Job: close the outside of a toy rover's wheel and hold that wheel on its axle pin for good.

Positions are measured outward along the axle from the wheel's inboard rim.
- Wheel, in ABS: a hub bore from 5.5 to 23.9, 5.8 mm across at its inner end with a flat 2.4 mm from the axis, widening 0.6° a side. Outside it is a flat seat at 23.9 in a round recess of 23.1 mm; the lugs around it stand to 26.7.
- Pin, in steel: 2.5 mm across, knurled near its end. Its tip must stop at 23.0, because that sets the wheel's end play.
- A child may pull the cap or wheel outward with 67 N.
- No metal may show from outside, even after a drop.

The yearly need is 300,000.

One ABS moulding does three jobs: face, key and pin socket. ABS lets it be solvent-cemented into the wheel.

The disc is 22.8 mm across and sits on the wheel's seat. A ring groove thins it to 1.4 mm and gives the face its hub look. The stem fills the keyed bore with 0.1 mm of room a side, so the flat carries the turning force and the cement only has to hold endwise.

The pin's hole is blind. It has a tapered lead 5.5 mm long, then 12 mm at 2.47 mm diameter for the press fit. At 67 N the pin's 10 mm knurl sees 67 / (π × 2.5 × 10) = 0.9 MPa. The pin bottoms on the hole's floor at 23.0, so the press can't set the end play wrong, and over 3 mm of plastic covers the tip. At the flat, about 1 mm of wall remains beside the pin.

The mould parts at the back of the disc, with the stem in the core.

The part in OpenSCAD (millimetres):

```openscad
// Hub cap.

$fn = 96;

FINE_DRAFT = 0.6;
KNURL_GRIP = 0.03;  // the hole is this much smaller than the pin's shank, on the diameter; the pin's knurl stands 0.15 higher and does the holding
WHEEL_W = 26.5;
CAP_R = 11.4;
CAP_SEAT_Z = 23.9;
CAP_GROOVE = [6, 8.2];
HUB_Z = 5.5;
STEM_D = 5.6;
STEM_FLAT = 2.3;
PIN_D = 2.5;
PIN_TIP_Z = 23;
PIN_GRIP = 12;
eps = 0.01;

function lean(length) = length * tan(FINE_DRAFT);

function unit(v) = v / norm(v);

// The arc that rounds corner b, on the way from a to c.
function rounded(a, b, c, r, steps = 16) =
    let (
        u = unit(a - b),
        v = unit(c - b),
        half = acos(u * v) / 2,
        centre = b + unit(u + v) * r / sin(half),
        start = b + u * r / tan(half) - centre,
        from = atan2(start[1], start[0]),
        sweep = sign(cross(-u, v)) * (180 - 2 * half)
    )
    [for (i = [0:steps]) centre + r * [cos(from + sweep * i / steps), sin(from + sweep * i / steps)]];

// Rim, ring groove and centre disc.
module disc() {
    floor_z = CAP_SEAT_Z + 1.4;
    seat_edge = [CAP_R, CAP_SEAT_Z];
    rim_outer = [CAP_R - 0.1, WHEEL_W - 0.3];
    rim_inner = [CAP_GROOVE[1] + 0.3, WHEEL_W + 0.1];
    groove_outer = [CAP_GROOVE[1] - 0.2, floor_z];
    groove_inner = [CAP_GROOVE[0] + 0.2, floor_z];
    centre_edge = [CAP_GROOVE[0] - 0.2, WHEEL_W - 0.3];
    centre_top = [0, WHEEL_W - 0.2];

    rotate_extrude()
        polygon(concat(
            [[0, CAP_SEAT_Z], seat_edge],
            rounded(seat_edge, rim_outer, rim_inner, 0.7),
            rounded(rim_outer, rim_inner, groove_outer, 0.6),
            [groove_outer, groove_inner],
            rounded(groove_inner, centre_edge, centre_top, 0.5),
            [centre_top]
        ));
}

// The cap's stem, with the flat that keys it in the wheel.
module stem() {
    h = CAP_SEAT_Z - HUB_Z + eps;
    translate([0, 0, HUB_Z])
        difference() {
            cylinder(h = h, r1 = STEM_D / 2, r2 = STEM_D / 2 + lean(h));
            rotate([90, 0, 0])
                linear_extrude(2 * STEM_D, center = true)
                    polygon([
                        [STEM_FLAT - lean(eps), -eps],
                        [STEM_D, -eps],
                        [STEM_D, h + eps],
                        [STEM_FLAT + lean(h + eps), h + eps]
                    ]);
        }
}

// The pin's hole, with a lead-in at its mouth.
module pin_hole(mouth = 0.3) {
    lead = PIN_TIP_Z - HUB_Z - PIN_GRIP;
    r = (PIN_D - KNURL_GRIP) / 2;
    lead_r = r + lean(lead);
    translate([0, 0, HUB_Z])
        rotate_extrude()
            polygon([
                [0, -eps],
                [lead_r + mouth + eps, -eps],
                [lead_r, mouth],
                [r, lead],
                [r, lead + PIN_GRIP],
                [0, lead + PIN_GRIP]
            ]);
}

// It lies as on the wheel.
module hub_cap() {
    difference() {
        union() {
            disc();
            stem();
        }
        // The pin bottoms with its whole end on the floor of a blind hole, which sets the wheel's end play
        pin_hole();
    }
}

hub_cap();
```
